Two tie rods keep a robot's wrist level. Each is a steel tube with a rod end at both ends, and this part joins the tube to the right-hand one. The other end has a left-hand thread, so that turning the tube sets the length.

Distances from the rod end's ball centre:

- The rod end's female M20 × 1.5 thread runs from 44 to 77.
- A lock nut, 10 mm thick, follows from 77.
- The tube is S355, 25 mm outside and 20 mm inside. It starts at 108 and is welded to this part.
- The finished rod is zinc-plated in a bath, inside and out.
- Push and pull reach 10 kN in an overrun.
- A few millimetres of adjustment each way.
- 600 a year, two per robot.

Welding to an S355 tube points to S355 bar, turned in one piece 71 mm long.

The M20 × 1.5 thread runs from 49 to 92. That puts 28 mm of it in the rod end, leaves 5 mm to screw further in, and passes the lock nut by 5 mm. A relief of 17.6 mm diameter ends the thread. Then a collar of 25 mm, flush with the tube, gives the weld a full edge, and a 19.6 mm spigot, 12 mm long, centres the tube.

A rod welded shut would trap air and acid in the plating bath, so an 8 mm hole runs right through. It costs little strength: at the relief 193 mm² remain, and 10 kN gives 52 MPa, about the same as in the tube.

The hole drains the rod, but doesn't get its inside plated, as the brief asks: zinc reaches only about as far into a hole as the hole is wide, and this one is 71 mm long. After plating, the rod must be rinsed, dried and flushed with protective wax through the hole.

A collar as round as the tube would give a spanner no hold to turn the rod or to keep it still while the lock nuts are tightened. So two flats are milled on it, 22 mm across and 8 mm long from the relief; its last 4 mm stay round for the weld.

The model, in OpenSCAD:

```openscad
// Right-hand stud.

$fn = 96;

RELIEF_DEPTH = 1.2;
ROD_D = 25;
ROD_THREAD = 20;
ROD_SHORT = 49;
ROD_THREAD_L = 43;
ROD_RELIEF = 4;
STUD_COLLAR = 12;
STUD_SPIGOT = 12;
STUD_SPIGOT_D = 19.6;
STUD_VENT = 8;
STUD_FLATS = 22;  // across the collar, for a spanner
STUD_FLATS_L = 8;  // from the relief; the rest of the collar stays round for the weld

// The section of a turned piece, as [radius, z]; a third number chamfers that corner.
module half_section(points) {
    polygon(chamfered(points));
}

function chamfered(points) = [
    for (k = [0 : len(points) - 1])
        let (n = len(points), p = points[k], corner = [p[0], p[1]])
        each len(p) == 2 ? [corner] : [
            for (other = [points[(k + n - 1) % n], points[(k + 1) % n]])
                let (edge = [other[0], other[1]] - corner)
                corner + edge * p[2] / norm(edge)
        ]
];

STUD_RUN_OUT = ROD_SHORT + ROD_THREAD_L;  // along z from the ball's centre
STUD_SHOULDER = STUD_RUN_OUT + ROD_RELIEF;
TUBE_END = STUD_SHOULDER + STUD_COLLAR;
STUD_SECTION = [
    [STUD_VENT / 2, ROD_SHORT],
    [ROD_THREAD / 2, ROD_SHORT, RELIEF_DEPTH],
    [ROD_THREAD / 2, STUD_RUN_OUT],
    [ROD_THREAD / 2 - RELIEF_DEPTH, STUD_RUN_OUT],
    [ROD_THREAD / 2 - RELIEF_DEPTH, STUD_SHOULDER],
    [ROD_D / 2, STUD_SHOULDER, 1],
    [ROD_D / 2, TUBE_END],
    [STUD_SPIGOT_D / 2, TUBE_END],
    [STUD_SPIGOT_D / 2, TUBE_END + STUD_SPIGOT, 1],
    [STUD_VENT / 2, TUBE_END + STUD_SPIGOT]
];

difference() {
    rotate_extrude() half_section(STUD_SECTION);

    // the cutter starts over the relief, clear of the thread
    for (way = [-1, 1])
        translate([way * (STUD_FLATS + ROD_D) / 2 - ROD_D / 2, -ROD_D / 2, STUD_RUN_OUT])
            cube([ROD_D, ROD_D, ROD_RELIEF + STUD_FLATS_L]);
}
```
